One ring has to hold air from both sides of a small piston, in turn.

- Bore: 16 mm, honed and hard anodised.
- Groove in the piston: root 11.5 mm, width 2 mm, in a one-piece piston of 15.92 mm, so the ring is stretched on.
- Motion: 10 mm strokes, up to 500 mm/s.
- Pressure: 0.06 to 0.7 MPa, proof 1.05 MPa.
- At 0.06 MPa the piston has 10.4 N in its weaker direction, and this ring's drag must stay well below that.
- Air is filtered but not oiled; the only grease is put in at assembly.
- -10 to 60 °C.
- Yearly need: 20,000.

Low drag decides the shape. An O-ring would press a wide band on the bore, and two U-cups would need two grooves. I mould one nitrile ring with a narrow web, 1.1 mm wide, and a round crown.

It is 16.5 mm across when free. The bore leaves 2.25 mm for its 2.5 mm height, a squeeze of one tenth. I estimate 3 to 7 N of drag, still to be tested. A foot 1.7 mm wide and 0.8 mm high keeps the web upright in the 2 mm groove.

Eight ribs, 0.8 mm wide, brace the web on both sides. They end at 15.2 mm, 0.4 mm short of the bore, and the hollows between them store the grease that the dry air won't bring. The mould parts at the side of the web, so no flash lies on the crown.

CAD program (build123d, mm):

```python
"""Piston seal. Double-acting seal as moulded: a foot, a web with a round crown, and ribs between grease hollows. Its middle is z = 0."""

from build123d import *

SEAL_ROOT_D = 11.5
SEAL_D, SEAL_FOOT_W, SEAL_FOOT_H, SEAL_WEB_W = 16.5, 1.7, 0.8, 1.1  # squeezed by a tenth
SEAL_RIB_W, SEAL_RIB_D, SEAL_RIBS = 0.8, 15.2, 8  # ribs between the grease hollows

root, crown = SEAL_ROOT_D / 2, SEAL_D / 2 - SEAL_WEB_W / 2
with BuildPart() as seal:
    with BuildSketch(Plane.XZ) as section:
        with Locations((root, 0)):
            Rectangle(SEAL_FOOT_H, SEAL_FOOT_W, align=(Align.MIN, Align.CENTER))
            Rectangle(crown - root, SEAL_WEB_W, align=(Align.MIN, Align.CENTER))
        with Locations((crown, 0)):
            Circle(SEAL_WEB_W / 2)
    revolve(section.sketch)
    with PolarLocations(root + SEAL_FOOT_H / 2, SEAL_RIBS):
        Box(SEAL_RIB_D / 2 - root - SEAL_FOOT_H / 2, SEAL_RIB_W, SEAL_FOOT_W, align=(Align.MIN, Align.CENTER, Align.CENTER))

result = seal.part
```
